Face plate for a barbecue thermometer, 100,000 a year. Datum: the ledge in the case on which its edge lies.

- Ledge flat from radius 28.6. Inside it a cup, 1.8 mm deep, radius 26.6 at its floor, with a wall leaning out 30°.
- A peg on the ledge, 1.6 mm across and 0.45 high, at radius 29.5 and 6 o'clock, sets the angle.
- A gasket clamps the edge; its step is 0.5 mm high and 30.4 mm in radius.
- A 1.2 mm shaft with 0.15 mm of play passes through the centre. Its guide's top is 1.7 mm below the datum and must be kept from rising out.
- The pointer, 18.5 mm long, turns 0.8 mm above the datum. Its hub reaches down to 0.5 mm above, and may sink 0.4 mm.
- Marks, clockwise from 6 o'clock: 140 °F 35°, 170 52°, 200 69°, 250 98.5°, 300 128°, 350 157.5°, 400 185.5°, 450 211.5°, 500 235°, 550 256°, 600 275°, 650 291°, 700 304°, 750 315°, 800 325°.
- Up to 250 °C.

The hub can sink to 0.1 mm above the ledge, so a flat disc, with its face 0.5 mm above, would foul it. The dial is dished instead: its floor's face lies 1.0 mm below the ledge, which leaves 1.1 mm. The underside is then 0.2 mm above the guide and keeps it in.

Aluminium 3003-H14, 0.5 mm thick, is soft enough to dish and coin, fills the gasket's step and takes white paint. The wall leans 30° to follow the cup. The brim ends at 30.2 mm radius.

A rounded notch 1.7 mm wide takes the peg with 0.1 mm of play, or 0.2° at that radius. The 1.8 mm centre hole clears the shaft by 0.3 mm a side.

A ring of 17.7 mm radius carries ticks outward to 20 mm, and a second row, at the same angles, runs inward from 17.1 mm for the Celsius equivalents. All are coined 0.15 mm deep on the flat floor. Under white paint they lack contrast, so black marks and figures remain to be printed, set by the notch.

The model, in CadQuery:

```python
"""Dial. Heights count from the rolled rim of the bezel, which holds the window; the ledge is at LEDGE_Z, 6.6 mm up."""

from math import radians, tan
import cadquery as cq

SHEET = 0.5  # bezel and dial
BEND = 1  # inside radius of their bends
OUTER = BEND + SHEET
WINDOW_Z = 12
GLASS_T = 2
GLASS_Z = WINDOW_Z - SHEET - GLASS_T
GASKET_T, SQUEEZE = 3.6, 0.7  # free height over the beads, and what the rolled rim takes off it: 250 N at 40 Shore A
LEDGE_Z = GLASS_Z - GASKET_T + SQUEEZE
DIAL_Z, DIAL_R = 5.6, 26.3
FLARE = 30  # degrees that its wall leans out
BRIM_R, BRIM_Z = 30.2, LEDGE_Z + SHEET  # its brim lies on the case's ledge, under the gasket
PEG_D = 1.6
PEG_R = 29.5
NOTCH_PLAY = 0.1
DIAL_HOLE = 1.8
RING_R, RING_W = 17.7, 0.4
CELSIUS_R = 17.1  # the inner ticks run inward from here
LONG, BOLD, FINE = (1.6, 2.3, 0.4), (1, 1.7, 0.4), (1, 1.7, 0.3)  # ticks: inner length, outer length, width
TICK_DEPTH = 0.15
SCALE = [(35, LONG, 3), (52, LONG, 3), (69, LONG, 5), (98.5, LONG, 5), (128, LONG, 5),
         (157.5, LONG, 5), (185.5, LONG, 5), (211.5, LONG, 5), (235, LONG, 5), (256, LONG, 4),
         (275, LONG, 3), (291, BOLD, 3), (304, LONG, 2), (315, BOLD, 2), (325, LONG, 1)]


def flared(r, z, top):
    return r + (top - z) * tan(radians(FLARE)), top


DIAL_FACE = [(0, DIAL_Z), (DIAL_R, DIAL_Z), flared(DIAL_R, DIAL_Z, BRIM_Z), (BRIM_R, BRIM_Z)]


def pressing(corners, thickness=SHEET):
    """A round piece of sheet under the given face."""
    start, foot, brim, end = corners
    shift = thickness * tan(radians((90 - FLARE) / 2))  # of the corners on the underside
    under_foot = (foot[0] + shift, foot[1] - thickness)
    under_brim = (brim[0] + shift, brim[1] - thickness)
    section = cq.Sketch().polygon([
        start, foot, brim, end,
        (end[0], end[1] - thickness), under_brim, under_foot, (start[0], start[1] - thickness),
        start,
    ])
    for (x, z), radius in [(foot, BEND), (brim, OUTER), (under_brim, BEND), (under_foot, OUTER)]:
        section = section.reset().vertices(cq.selectors.NearestToPointSelector((x, z, 0))).fillet(radius)
    return cq.Workplane("XZ").placeSketch(section.reset()).revolve(360, (0, 0, 0), (0, 1, 0))


def polar(radius, angle):
    return cq.Location((0, 0, 0), (0, 0, 1), angle) * cq.Location((radius, 0, 0))


def scale_marks():
    """The ring and its two rows of ticks, as they are coined into the dial."""
    ticks = [(start + (end - start) * k / spaces, FINE if k else kind)
             for (start, kind, spaces), (end, _, _) in zip(SCALE, SCALE[1:] + SCALE[-1:]) for k in range(spaces)]
    marks = cq.Sketch().circle(RING_R + RING_W / 2).circle(RING_R - RING_W / 2, mode="s")
    for kind in (LONG, BOLD, FINE):
        inner, outer, width = kind
        angles = [-90 - angle for angle, tick in ticks if tick == kind]
        marks = (
            marks.reset()
            .push([polar(RING_R + outer / 2, angle) for angle in angles])
            .rect(outer, width)
            .reset()
            .push([polar(CELSIUS_R - inner / 2, angle) for angle in angles])
            .rect(inner, width)
        )
    return cq.Workplane("XY", origin=(0, 0, DIAL_Z)).placeSketch(marks.reset().clean()).extrude(-TICK_DEPTH)


notch = (
    cq.Workplane("XY")
    .center(0, -BRIM_R)
    .slot2D(2 * (BRIM_R - PEG_R + NOTCH_PLAY) + PEG_D + NOTCH_PLAY, PEG_D + NOTCH_PLAY, 90)
    .extrude(BRIM_Z)
)
hole = cq.Workplane("XY").circle(DIAL_HOLE / 2).extrude(BRIM_Z)

result = pressing(DIAL_FACE).cut(notch).cut(hole).cut(scale_marks())
```
